Background: the last pinion of a strong micro servo, with the shaft it turns on. z is in mm from the servo's underside.

- Two bronze bushes of 1.5 bore, at z = 18.25 to 19.0 and 24.85 to 26.85. The upper one's bore has a 0.15 chamfer at each end. The motor's face is at 18.2.
- A gear with a 1.515 bore runs free on the shaft from z = 19.0 to 20.4; its upper edge has a 0.25 chamfer.
- A wheel is fixed on it from z = 20.4 to 21.8. Up to 21.1 its bore follows nine teeth (module 0.3, 25°, shift +0.4) with 0.04 of play, inside a 2.78 circle; above that it is a round 3 H6.
- Drives a 31-tooth wheel, 6 mm away: module 0.3, 25°, shift -0.4, from z = 21.95 to 24.75.
- That wheel gives 0.74 N m at stall, which is 159 N on the teeth.
- Yearly need: 3,000.

With 159 N on nine small teeth I want no bore under them, so pinion and shaft are one piece of 16MnCr5. It is turned, hobbed, case-hardened for the flanks and ground.

The teeth run the whole way from z = 20.4 to 24.75. Their root is 2.19 mm across and the pivots are 1.485, so the hob runs out freely at both ends. A fillet eases the step to each pivot: R0.25 at the lower one, where the loose gear's chamfer clears it, and R0.15 at the upper one.

The lower teeth double as the wheel's seat. Up to z = 21.1 they are turned down to 2.7 mm and act as keys. A short cone leads up to a ground land of 3.02, which is 0.02 tight in the wheel's bore and centres it. At 21.8 the full 3.48 mm teeth begin and form the shoulder. The top face at 24.75 stays 0.1 mm below the upper bush. The shaft can use all of that play, because the bush's chamfer clears the upper R0.15 fillet over the full 0.1 mm. An R0.25 fillet there would meet the edge of the bush's bore after 0.06 mm at most, and wedge.

The model, in build123d:

```python
"""Third pinion."""

from math import acos, cos, pi, radians, sin, tan
from build123d import *

STAGES = [(0.2, 8, 42, 0.45, 20), (0.2, 12, 48, 0.5, 20), (0.2, 16, 44, 0.5, 25), (0.3, 9, 31, 0.4, 25)]
PINION_FORM = [(0.9, 1.25), (1, 1.1), (0.9, 1.1), (0.9, 1.25)]  # addendum and dedendum in modules
WHEEL_Z = [(19, 19.5), (19.65, 20.25), (20.4, 21.8), (21.95, 24.75)]  # the last is the output's
ROOT_R, SHAFT_LEAD = 0.25, 0.1  # fillet where the lower pivot leaves the teeth, and chamfer at the ends of pivots and keys
UPPER_ROOT_R = 0.15  # the upper pivot's fillet, small enough for the chamfer in the bush's bore to clear
BUSH_BORE = 1.5
BUSH_PLAY = 0.015
ARBOR_D, ARBOR_Z, ARBOR_TOP = BUSH_BORE - BUSH_PLAY, 18.3, 26.6
STUB_D = 2.7
STUB_SEAT_D, STUB_SEAT_Z, STUB_PRESS = 3, 21.1, 0.02  # the gear's ground seat above the keys, its floor and its interference
STUB_LAND_D = STUB_SEAT_D + STUB_PRESS  # there the teeth are ground to this, and centre the gear
STUB_LAND_Z = STUB_SEAT_Z + (STUB_LAND_D - STUB_D) / 2  # a cone leads up to it, so the keys find their way before the press begins


def level(z):
    return Plane.XY.offset(z)


def polar(r, angle):
    return r * cos(angle), r * sin(angle)


def turned(points):
    """The half section of a round piece, from (radius, height) corners."""
    with BuildSketch(Plane.XZ) as half:
        with BuildLine():
            Polyline(*points, close=True)
        make_face()
    return half.sketch


def tooth_circles(module, teeth, shift, form):
    """The radii of root and tip."""
    addendum, dedendum = form
    return module * (teeth / 2 + shift - dedendum), module * (teeth / 2 + shift + addendum)


def toothed(module, teeth, shift, form, pressure, backlash=0.0, grown=0.0):
    """An involute outline with a tooth on +X and one full radius in each root; grown moves it outward all round."""
    alpha = radians(pressure)
    base = module * teeth / 2 * cos(alpha)
    root, tip = (r + grown for r in tooth_circles(module, teeth, shift, form))
    thick = module * (pi / 2 + 2 * shift * tan(alpha)) - backlash + 2 * grown / cos(alpha)

    def roll(r):
        return acos(min(base / r, 1))

    def half(r):
        return thick / (module * teeth) + tan(alpha) - alpha - tan(roll(r)) + roll(r)

    foot = root
    for _ in range(30):  # finds where the root's radius runs into the flank
        gap = pi / teeth - half(foot)
        foot += root - foot * (cos(roll(foot)) - sin(gap)) / cos(roll(foot) + gap)
    radii = [foot + (tip - foot) * t for t in (0, 0.1, 0.3, 0.6, 1)]
    with BuildSketch() as plan:
        with BuildLine():
            for k in range(teeth):
                middle, following = 2 * pi * k / teeth, 2 * pi * (k + 1) / teeth
                for side in (-1, 1):
                    Spline(*[polar(r, middle + side * half(r)) for r in radii])
                ThreePointArc(*[polar(tip, middle + side * half(tip)) for side in (-1, 0, 1)])
                ThreePointArc(polar(foot, middle + half(foot)), polar(root, middle + pi / teeth), polar(foot, following - half(foot)))
        make_face()
    return plan.sketch


def pinion_teeth(stage):
    module, teeth, _, shift, pressure = STAGES[stage]
    return toothed(module, teeth, shift, PINION_FORM[stage], pressure)


def pivot(d, root, end, lead, root_r=ROOT_R):
    """The half section of a shaft that leaves a gear's face at height root with a fillet, and ends with a chamfer."""
    r, way = d / 2, 1 if end > root else -1
    with BuildSketch(Plane.XZ) as half:
        with BuildLine():
            Polyline((r + root_r, root), (0, root), (0, end), (r - lead, end), (r, end - way * lead), (r, root + way * root_r))
            TangentArc((r, root + way * root_r), (r + root_r, root), tangent=(0, -way))
        make_face()
    return half.sketch


(z0, z1), top = WHEEL_Z[2], WHEEL_Z[3][1]
with BuildPart() as pinion:
    extrude(level(z0) * pinion_teeth(3), amount=top - z0)
    r, land = STUB_D / 2, STUB_LAND_D / 2
    revolve(turned([(r - SHAFT_LEAD, z0), (STUB_D, z0), (STUB_D, z1), (land, z1), (land, STUB_LAND_Z), (r, STUB_SEAT_Z),
                    (r, z0 + SHAFT_LEAD)]), Axis.Z, mode=Mode.SUBTRACT)
    revolve(pivot(ARBOR_D, z0, ARBOR_Z, SHAFT_LEAD), Axis.Z)
    revolve(pivot(ARBOR_D, top, ARBOR_TOP, SHAFT_LEAD, UPPER_ROOT_R), Axis.Z)

result = pinion.part
```
